On our solar toy the panel is also the face, and a child has to aim it at the sun by hand, anywhere from upright to flat, without tools. It must then stay where it is put. This part carries it.

Zero is the deck's top at the part's front face, on the centre line. Two 2.3 mm tapping screws go in from above, 5 mm behind the front face and 2.5 mm to each side; their heads are 4.4 mm across and 1.9 mm high. A screwdriver must reach them before the panel is fitted.

The panel is 53 × 34 mm and is stuck on by a foam pad, 20 × 10 mm, set lengthwise up the slope. Other pads on its back leave a lane 11.5 mm wide for this part. The panel's lower edge should stand at least 15 mm above the deck. Panel and trimmings weigh about 10 g.

Dry outdoor use, 100,000 a year, on a building system with a 5 mm grid.

A strip that bends and stays bent does the work of a hinge and a lock. I stamp it in soft DC01 steel, 0.5 mm thick and 10 mm wide, which fits the lane and matches the foam pad's width. Nickel plating resists damp.

At a row of two 2.4 mm holes, 5.2 mm of width remains. It bends at about 5.2 × 0.5² / 4 × 200 = 65 N·mm, or 3 N from a finger at 20 mm. The 10 g panel makes only about 2 N·mm, so it cannot sag.

A 7.5 mm foot takes the two screws. The upright rises 20 mm to a knee of 2 mm inside radius, shown bent back 40°, and an arm of about 22 mm carries the panel. To aim it, the child must hold the upright in one hand and bend the panel with the other. Left free, the upright gives first, at the holes 5 mm above the deck: there a finger 20 mm above the knee has a lever of up to 35 mm, and 65 / 35 = 1.9 N is enough. The strip is supplied as a straight L, so the screws can be driven before it is bent over them. Paired holes every 5 mm keep it useful as a building piece. Repeated sharp bending will crack it in the end.

The part in FreeCAD (millimetres):

```python
"""Panel strip. Foot along X, upright along Z, and the arm that is bent back to carry the panel."""

import FreeCAD as App
import Part
from FreeCAD import Vector
from math import pi, radians

GRID = 5
CLEAR_D = 2.4  # lets a 2.3 tapping screw pass
SHEET_T = 0.5  # a finger bends the panel strip
STRIP_W, STRIP_R = 10, 1.5
BEND_R, BEND_K = 0.5, 0.38
STRIP_FOOT, STRIP_RISE = 7.5, 4 * GRID
STRIP_ARM, KNEE_R, KNEE_K = 22.5, 2, 0.5
PANEL_TILT = 40  # back from upright
UPRIGHT = App.Placement(Vector(0, 0, 0), App.Rotation(Vector(1, 0, 1), 180))  # swaps X and Z


def heel(sheet):
    """The right-angle bend between a leg along X and a leg along Z."""
    outside = BEND_R + sheet
    centre = Vector(outside, -STRIP_W / 2, outside)
    bend = Part.makeCylinder(outside, STRIP_W, centre, Vector(0, 1, 0))
    bend = bend.cut(Part.makeCylinder(BEND_R, STRIP_W, centre, Vector(0, 1, 0)))
    return bend.common(Part.makeBox(outside, STRIP_W, outside, Vector(0, -STRIP_W / 2, 0)))


def heel_middle(sheet):
    """Where the middle of that bend lies, measured along either leg."""
    return BEND_R + sheet - pi / 4 * (BEND_R + BEND_K * sheet)


def heel_holes(sheet, *across):
    """The holes that run through that bend, to be subtracted."""
    outside = BEND_R + sheet
    middle = heel_middle(sheet)
    holes = []
    for y in across:
        holes.append(Part.makeCylinder(CLEAR_D / 2, outside, Vector(middle, y, outside), Vector(0, 0, -1)))
        holes.append(Part.makeCylinder(CLEAR_D / 2, outside, Vector(outside, y, middle), Vector(-1, 0, 0)))
    return holes


def strip_leg(start, end, free_end=True):
    """A length of two-row strip along X."""
    leg = Part.makeBox(end - start, STRIP_W, SHEET_T, Vector(start, -STRIP_W / 2, 0))
    if free_end:
        corners = [
            e for e in leg.Edges
            if abs(e.CenterOfMass.x - end) < 1e-3 and abs(abs(e.CenterOfMass.y) - STRIP_W / 2) < 1e-3
        ]
        leg = leg.makeFillet(STRIP_R, corners)
    holes = [
        Part.makeCylinder(CLEAR_D / 2, SHEET_T, Vector(x, side * GRID / 2, 0))
        for x in range(GRID, int(end), GRID) for side in (-1, 1)
    ]
    return leg.cut(holes)


HEEL = BEND_R + SHEET_T
KNEE_ARC = radians(PANEL_TILT) * (KNEE_R + KNEE_K * SHEET_T)
KNEE = Vector(KNEE_R + SHEET_T, 0, STRIP_RISE - KNEE_ARC / 2)
ARM = (
    App.Placement(KNEE, App.Rotation(Vector(0, 1, 0), PANEL_TILT))
    * App.Placement(Vector(-KNEE_R - SHEET_T, 0, -KNEE_ARC / 2), App.Rotation())
    * UPRIGHT
)  # the strip above its knee

foot = strip_leg(HEEL, STRIP_FOOT)
upright = strip_leg(HEEL, KNEE.z, free_end=False).transformed(UPRIGHT.toMatrix())
top = max(upright.Faces, key=lambda f: f.CenterOfMass.z)
knee = top.revolve(KNEE, Vector(0, 1, 0), PANEL_TILT)
arm = strip_leg(KNEE_ARC / 2, STRIP_ARM).transformed(ARM.toMatrix())
strip = heel(SHEET_T).fuse([foot, upright, knee, arm]).removeSplitter()

strip = strip.cut(heel_holes(SHEET_T, -GRID / 2, GRID / 2))
knee_middle = App.Placement(KNEE, App.Rotation(Vector(0, 1, 0), PANEL_TILT / 2))
knee_holes = [
    Part.makeCylinder(CLEAR_D / 2, 2 * KNEE_R, Vector(0, y, 0), Vector(-1, 0, 0)).transformed(knee_middle.toMatrix())
    for y in (-GRID / 2, GRID / 2)
]
strip = strip.cut(knee_holes)

result = strip
Part.show(result)
```
